In a sack gripper, a thin side plate keeps the sack from sliding sideways. This piece hangs that plate from the beam above it. Datum: the beam's inner face and lower edge, heights upward.
- Beam: 15 mm thick; two M6 screws come through it at height 10, 60 mm apart.
- Side plate: 2 mm sheet, its outer face 20 mm inside the beam's. Four M6 screws at heights -45 and -65, 60 mm apart, put in from the sack's side.
- The sack pushes outward with 700 N at height -90 when the robot swings.
- A crank hub turns above; stay below height 24.
- Dust, and sacks rubbing past.
- Every kilogram counts against the payload.
- Two per gripper, 400 a year.

The 20 mm between beam and side plate sets the thickness, so one flat block fills it and no spacers are needed. In steel it would weigh nearly three times as much; 6061-T6 is plenty. At the beam's lower edge 700 N × 90 mm = 63 N m bends 90 × 20 mm of section: 10.5 MPa.

The screws work harder than the block. It tips over the beam's edge, and the two upper screws hold only 10 mm above it, so each pulls with 63 / 0.010 / 2 = 3.2 kN. With 15 mm of thread in aluminium an M6 carries that.

The block is 90 mm wide and 97 high. Its top stands at 20, 4 mm under the hub's limit. All six holes are tapped right through, so either face can go to the beam. Laser cutting gives the outline with 5 mm corners.

The model, in build123d:

```python
"""Side plate hanger, drawn lying flat.

y is the height, with the beam's lower edge at y = -159; the side plate lies on z = 0, the beam's inner face on z = 20.
"""

from build123d import *

FORK_BEAM_Y = 182
SIDE_PLATE_Y = 160
SIDE_PLATE_T = 2
HANGER_W, HANGER_Z, HANGER_SCREWS = 90, (-236, -139), (-149, -204, -224)
HIGH = (Align.CENTER, Align.CENTER, Align.MAX)


def drill(places, d, depth):
    with Locations(*places):
        Cylinder(d / 2, depth, align=HIGH, mode=Mode.SUBTRACT)


HANGER_T = FORK_BEAM_Y - SIDE_PLATE_Y - SIDE_PLATE_T

low, high = HANGER_Z
with BuildPart() as hanger:
    with BuildSketch(), Locations((0, (low + high) / 2)):
        RectangleRounded(HANGER_W, high - low, 5)
    extrude(amount=HANGER_T)
    drill([Pos(i * 30, z, HANGER_T) for i in (-1, 1) for z in HANGER_SCREWS], 6, HANGER_T)

result = hanger.part
```
